Three warm tendon servos of a prosthetic hand sit in this piece, on a 54 x 72 mm deck; from the middle of its front edge, screws lie 14 and 43 mm back and 3 mm dowels 30 mm back, all 23 mm to each side. The servos, 12.2 mm wide with 2.2 mm screws 28 mm apart (31.4 and 59.4 mm back), hang shaft down 51 mm back at x = -11, 2.5 and 16, their tabs 18 mm above the deck, each with an 11.4 mm spool and a 10 x 2.5 mm bearing at deck level. Lines of 0.5 mm, up to 91 N per servo, enter 3.8 mm up through 3.2 mm eyelets at x = -8.5 (one line, which rounds the lever's short arm and goes out again), -2.5, 5.25 and 17; the first two lines meet a 5 x 4.2 mm lever that spans x = -13.2 to 2.3 and slides 25.2 mm, from 10.1 to 35.3 mm back, with a 2 mm pin at x = -7.2, in 12 hands a year. A muscle sensor hangs under the floor on two M2 screws, 63 mm back at x = -7 and 37 mm back at x = 7; its JST PH plug comes up 65 mm back at x = 4.5. The controller board's tray is screwed down over the lever, 15 mm back at x = -16.3 and 11.5, and a lid at the corners, with 2.9 mm screws 3.7 mm in from the edges. A 2.4 mm lead from the palm enters over the front wall at x = -16.5, and the tether to the battery leaves by an 8 mm grommet in the middle of the rear wall.

PETG stays stiff beside the warm servos, and filament printing makes the wells, lane and bosses in one piece, open side up, with 1.6 mm outer walls.

A solid bed holds three 12 mm wells. The gap round each spool is 0.3 mm, narrower than the 0.5 mm line, so a slack line cannot slip off. Under each well a 10.1 mm seat takes the bearing, so the line's 91 N does not hang on the servo shaft alone. Two ribs, 18 mm above the deck, carry the servo tabs.

In front, a lane 16.1 mm wide guides the lever. It allows 37.2 mm of travel, 6 mm more than needed at each end, and a 2.3 mm slot in the floor guides the pin. Seats in the front wall hold eyelets where the lines enter. Pilasters rise 2 mm above the rim to locate a lid.

CAD program (CadQuery, mm):

```python
"""Box base, open side up. The deck is at Z = 35, the middle of its front edge at X = 0, Y = -16, and back is toward -Y."""

import cadquery as cq

PLAY = 0.3
TENDON_D = 0.5
DECK_Z = 35


class STS3032:
    length, nose, body, cap, tabs = 23.2, 6, 24.5, 28.5, (18.5, 20.5)


SERVO_HOLES = 28
IDLER_Y = -6
IDLER_D = 5.6
HUB_GAP = 0.5
SPOOL_D = 11.4
SPOOL_CORE = 5
SPOOL_HUB, SPOOL_GROOVE, SPOOL_RIM, SPOOL_SHOULDER = 3.8, 2, 0.8, (7, 0.2)
SPOOL_BEARING = (6, 10, 2.5)
BEARING_PLAY = 0.1  # it is glued on its journal and floats in its seat, so that the servo's shaft centres it
SPOOL_H, WIND_R = SPOOL_HUB + SPOOL_GROOVE + SPOOL_RIM + SPOOL_SHOULDER[1] + SPOOL_BEARING[2], (SPOOL_CORE + TENDON_D) / 2
SPOOL_END = STS3032.cap + HUB_GAP + SPOOL_H
BOX_W, BOX_L, BOX_Y, BOX_WALL, BOX_CORNER = 54, 72, -52, 1.6, 3.7
BOX_FRONT, BOX_REAR = BOX_Y + BOX_L / 2, BOX_Y - BOX_L / 2
FLOOR_Z = DECK_Z + BOX_WALL
RIM_Z = 53
SERVO_X, SERVO_Y = [-11 + 13.5 * k for k in range(3)], -67  # shafts down
SERVO_Z = DECK_Z + 0.2 + SPOOL_END
SPOOL_Z = SERVO_Z - STS3032.cap - HUB_GAP - SPOOL_HUB - SPOOL_GROOVE / 2
WELL_D = SPOOL_D + 2 * PLAY  # the gap round a spool is narrower than the line, so a slack line stays on it
BED_Y, BED_Z, RIB_Z = (-44.6, -78), SERVO_Z - STS3032.body - PLAY, SERVO_Z - STS3032.tabs[1]
LEVER_ARMS = (-3.5, 7)
LEVER_W = 5
LEVER_CHEEK = 1.1
LEVER_GAP = 2
LEVER_PIN = (2, 6)
LEVER_T = 2 * LEVER_CHEEK + LEVER_GAP
LEVER_AT = (-7.2, -26.1, FLOOR_Z + 0.1)
LINE_Z = LEVER_AT[2] + LEVER_T / 2
LANE_X = [LEVER_AT[0] + arm + side * (LEVER_W / 2 + PLAY) for arm, side in zip(LEVER_ARMS, (-1, 1))]
LANE_Y, LANE_TOP = (BOX_FRONT - BOX_WALL, SERVO_Y + WELL_D / 2 + 1.2), LEVER_AT[2] + LEVER_T + PLAY
LEVER_TRAVEL = (LEVER_AT[1] - LANE_Y[0] + LEVER_W / 2, LEVER_AT[1] - LANE_Y[1] - LEVER_W / 2)
EYELET_X = {"little": -8.5, "ring": -8.5, "middle": -2.5, "index": SERVO_X[1] + WIND_R, "thumb": 17}
EYELET_D = 3.2
TRAY_SCREWS = [(-16.3, -31), (11.5, -31)]
LID_SCREWS = [(sx * (BOX_W / 2 - BOX_CORNER), BOX_Y + sy * (BOX_L / 2 - BOX_CORNER)) for sy in (1, -1) for sx in (-1, 1)]
DECK_SCREWS = [(sx * 23, y) for y in (-30, -59) for sx in (-1, 1)]
DOWELS, DOWEL_BORE, DECK_BOSS = [(sx * 23, -46) for sx in (-1, 1)], 3.2, 1.8  # captive between deck and box
GROMMET_D = 8
GROMMET_Z = RIM_Z - GROMMET_D / 2
SENSOR_LEAD_X, SENSOR_LEAD_D = -16.5, 2.4
SENSOR_LEAD_Z = RIM_Z - SENSOR_LEAD_D / 2 + 0.2  # the lid clamps it in its notch
PLUG_WAY = (8.6, 5.2)  # passes a JST PH plug
EMG_Y = -66
EMG_HOLES = [(-7, -13), (7, 13)]
EMG_SCREWS = [(x, EMG_Y + y) for x, y in EMG_HOLES]
EMG_LEAD = (4.5, -81)
PILOT = {2.2: 1.85, 2.9: 2.4}  # for thread-forming screws, which lock themselves in the plastic
SCREW_HOLE = 2.5


def block(xs, ys, zs):
    """A box between limits."""
    return cq.Workplane("XY", origin=(min(xs), min(ys), min(zs))).box(
        abs(xs[1] - xs[0]), abs(ys[1] - ys[0]), abs(zs[1] - zs[0]), centered=False
    )


def bores(starts, along, d, length):
    """Round holes, or bosses, from each of the points."""
    return cq.Workplane("XY").newObject(
        [cq.Solid.makeCylinder(d / 2, length, cq.Vector(p), cq.Vector(along)) for p in starts]
    )


def servo_screws(servo):
    """Where the holes of its two tabs lie along its Y."""
    return [servo.nose - servo.length / 2 + side * SERVO_HOLES / 2 for side in (1, -1)]


def spool_line(digit):
    x = SERVO_X[("middle", "index", "thumb").index(digit)] + WIND_R
    return cq.Vector(LEVER_AT[0] if digit == "middle" else EYELET_X[digit], LANE_Y[0], LINE_Z), cq.Vector(x, SERVO_Y, SPOOL_Z)


inside_w, inside_l = BOX_W - 2 * BOX_WALL, BOX_L - 2 * BOX_WALL
bed_x, servo_rear = (SERVO_X[0] - 5, SERVO_X[-1] + 5), SERVO_Y - STS3032.nose
part = (
    cq.Workplane("XY", origin=(0, BOX_Y, DECK_Z))
    .rect(BOX_W, BOX_L)
    .extrude(RIM_Z - DECK_Z)
    .edges("|Z")
    .fillet(BOX_CORNER)
    .faces("<Z or >Z")
    .edges()
    .chamfer(0.4)
)
posts = (
    cq.Workplane("XY", origin=(0, 0, FLOOR_Z))
    .pushPoints(LID_SCREWS)
    .rect(2 * BOX_CORNER, 2 * BOX_CORNER)
    .extrude(RIM_Z - FLOOR_Z)
    .edges("|Z")
    .fillet(2)
)
cavity = block((-inside_w / 2, inside_w / 2), (BOX_Y - inside_l / 2, BOX_Y + inside_l / 2), (FLOOR_Z, RIM_Z)).cut(posts)
part = part.cut(cavity)

# A bed with a well for each spool, a seat under it for the spool's bearing, and two ribs that carry the servos by their tabs
wells = [(x, SERVO_Y, DECK_Z) for x in SERVO_X]
part = (
    part.union(block(bed_x, BED_Y, (FLOOR_Z, BED_Z)))
    .union(block((-inside_w / 2, inside_w / 2), (SERVO_Y - BOX_WALL / 2, SERVO_Y + BOX_WALL / 2), (FLOOR_Z, BED_Z)))
    .union(bores(wells, (0, 0, 1), WELL_D + 2 * BOX_WALL, BED_Z - DECK_Z))
)
for ys in ((BED_Y[0], servo_rear + STS3032.length + 0.4), (servo_rear - 0.4, BED_Y[1])):
    part = part.union(block(bed_x, ys, (BED_Z, RIB_Z)))
seat_d = SPOOL_BEARING[1] + BEARING_PLAY
part = (
    part.cut(bores(wells, (0, 0, 1), seat_d, BED_Z - DECK_Z))
    .cut(bores([(x, SERVO_Y, BED_Z) for x in SERVO_X], (0, 0, -1), WELL_D, BED_Z - DECK_Z - SPOOL_BEARING[2] - 0.1))
    .edges("%CIRCLE")
    .filter(lambda e: abs(e.radius() - seat_d / 2) < 0.01 and e.Center().z > DECK_Z + 1)
    .chamfer(0.3)
)
idler_slots = (
    cq.Workplane("XY", origin=(0, 0, BED_Z))
    .pushPoints([(x, SERVO_Y - IDLER_Y / 2) for x in SERVO_X])
    .slot2D(-IDLER_Y + IDLER_D + 2 * PLAY, IDLER_D + 2 * PLAY, 90)
    .extrude(STS3032.body - STS3032.cap)
)
part = part.cut(idler_slots).cut(
    bores([(x, SERVO_Y - y, RIB_Z) for x in SERVO_X for y in servo_screws(STS3032)], (0, 0, -1), PILOT[2.2], 6.6)
)

# The balance lever's lane, with a slot for its pin. Its walls and two bosses carry the board's tray
pin_slot = (
    cq.Workplane("XY", origin=(LEVER_AT[0], sum(LANE_Y) / 2, DECK_Z))
    .slot2D(LEVER_TRAVEL[1] - LEVER_TRAVEL[0] + LEVER_PIN[0] + PLAY, LEVER_PIN[0] + PLAY, 90)
    .extrude(BOX_WALL)
)
part = (
    part.union(block((LANE_X[0] - BOX_WALL, LANE_X[1] + BOX_WALL), (LANE_Y[0], BED_Y[0]), (FLOOR_Z, LANE_TOP)))
    .union(bores([(x, y, FLOOR_Z) for x, y in TRAY_SCREWS], (0, 0, 1), 5.4, LANE_TOP - FLOOR_Z))
    .cut(bores([(x, y, LANE_TOP) for x, y in TRAY_SCREWS], (0, 0, -1), PILOT[2.2], 5.4))
    .cut(block(LANE_X, LANE_Y, (FLOOR_Z, LANE_TOP + 0.2)))
    .cut(block(LANE_X, (LANE_Y[1], LANE_Y[1] + 3), (LANE_TOP, BED_Z)))
    .cut(pin_slot)
)

# Pilasters stand above the rim and locate the lid
for side in (-1, 1):
    for gap, zs in ((0, (FLOOR_Z, RIM_Z)), (PLAY, (RIM_Z, RIM_Z + 2))):
        part = part.union(block((side * (inside_w / 2 - 1.6), side * (inside_w / 2 - gap)), (-55, -50), zs))
        part = part.union(block((side * 11, side * 16), (BOX_REAR + BOX_WALL + gap, BOX_REAR + BOX_WALL + 1.6), zs))
part = part.faces(">Z").edges().chamfer(0.4)
part = (
    part.union(bores([(x, y, FLOOR_Z) for x, y in DECK_SCREWS + DOWELS], (0, 0, 1), 6, DECK_BOSS))
    .cut(bores([(x, y, DECK_Z) for x, y in DECK_SCREWS], (0, 0, 1), SCREW_HOLE, BOX_WALL + DECK_BOSS))
    .cut(bores([(x, y, FLOOR_Z + DECK_BOSS) for x, y in DECK_SCREWS], (0, 0, 1), 4.6, BED_Z - FLOOR_Z))
    .cut(bores([(x, y, DECK_Z) for x, y in DOWELS], (0, 0, 1), DOWEL_BORE, 2.2))
    .cut(bores([(x, y, DECK_Z) for x, y in EMG_SCREWS], (0, 0, 1), 2.4, BOX_WALL))
    .cut(bores([(x, y, FLOOR_Z) for x, y in EMG_SCREWS], (0, 0, 1), 4.6, RIB_Z - FLOOR_Z))
    .cut(bores([(x, y, RIM_Z) for x, y in LID_SCREWS], (0, 0, -1), PILOT[2.9], 9))
)

# Seats for the eyelets and ways for the tendons; open notches for the palm's lead and the tether; a slot for the muscle sensor's plug
part = part.cut(bores([(x, BOX_FRONT, LINE_Z) for x in set(EYELET_X.values())], (0, -1, 0), EYELET_D + 0.1, BOX_WALL))
for wall, spool in map(spool_line, ("middle", "index", "thumb")):
    part = part.cut(bores([spool], wall - spool, 2.4, BED_Y[0] - SERVO_Y + 1))
for x, y, z, d in ((SENSOR_LEAD_X, BOX_FRONT - BOX_WALL, SENSOR_LEAD_Z, SENSOR_LEAD_D), (0, BOX_REAR, GROMMET_Z, GROMMET_D)):
    part = part.cut(bores([(x, y, z)], (0, 1, 0), d, BOX_WALL))
    part = part.cut(block((x - d / 2, x + d / 2), (y, y + BOX_WALL), (z, RIM_Z)))
plug_way = cq.Workplane("XY", origin=(*EMG_LEAD, DECK_Z)).rect(*PLUG_WAY).extrude(BOX_WALL).edges("|Z").fillet(1)
part = part.cut(plug_way)

result = part
```
